Needed: a small cover for an access hole in the side of a diesel's aluminium gear case, 3,000 a year.

- The hole is 30 mm across, in a machined flat of about 86 × 68 mm. Its centre is the datum.
- The case has four M8 threads, about 13 mm long, at (±32, ±24) mm. They run through into the oily inside, so the bolts get locking compound, which seals their threads.
- M8 × 20 bolts are already used elsewhere on the engine and should serve here. In aluminium they need at least 10 mm of thread.
- Oil splashes inside, without pressure; liquid gasket seals the joint.
- Fitters remove the cover with an ordinary socket.

With 20 mm bolts and 10 mm of thread, 10 mm is left for the cover at each bolt. Only the four bosses need that height. Between them the plate is 5 mm, which is ample over a 30 mm hole with no pressure behind it.

It is die cast in A380. The plate is 78 × 62 mm with 8 mm corners; the bosses reach about 2 mm further. The bosses are 17.5 mm across, enough for an M8 head, and stand free so that a socket fits over it.

A raised round rim on the outside, 45 mm across at its foot, stiffens the middle. Inside the rim the floor is 4.5 mm thick. The back is one plain face, skimmed after casting, so the gasket has an unbroken band from the hole to the edge.

The outer walls lean 3 degrees and the rim 15, and everything leaves the die in one direction.

The part in CadQuery (millimetres):

```python
"""Side cover."""

from math import cos, radians, tan
import cadquery as cq

SIDES = (-1, 1)


def bar(at, way, length, d, draft):
    """A round bar that starts with diameter d and narrows by the draft."""
    return cq.Solid.makeCone(d / 2, d / 2 - length * tan(radians(draft)), length, cq.Vector(*at), cq.Vector(*way))


COVER_FLANGE = 10
SIDE_BOLTS = [(i * 32, j * 24) for i in SIDES for j in SIDES]

# The tapered extrusion is measured along its sloping side
plate = (
    cq.Workplane("XY")
    .placeSketch(cq.Sketch().rect(78, 62).vertices().fillet(8))
    .extrude(5 / cos(radians(3)), taper=3)
)

boss = bar((0, 0, 0), (0, 0, 1), COVER_FLANGE, 17.5, 3)
bosses = cq.Workplane("XY").pushPoints(SIDE_BOLTS).eachpoint(lambda loc: boss.moved(loc))

casting = (
    plate
    .union(cq.Workplane(obj=bar((0, 0, 4), (0, 0, 1), 6, 45, 15)))
    .union(bosses)
    .cut(cq.Workplane(obj=bar((0, 0, 10), (0, 0, -1), 5.5, 38, 15)))
)

d = 9
bolt_holes = cq.Workplane("XY").pushPoints(SIDE_BOLTS).circle(d / 2).extrude(COVER_FLANGE + 2)

result = casting.cut(bolt_holes)
```
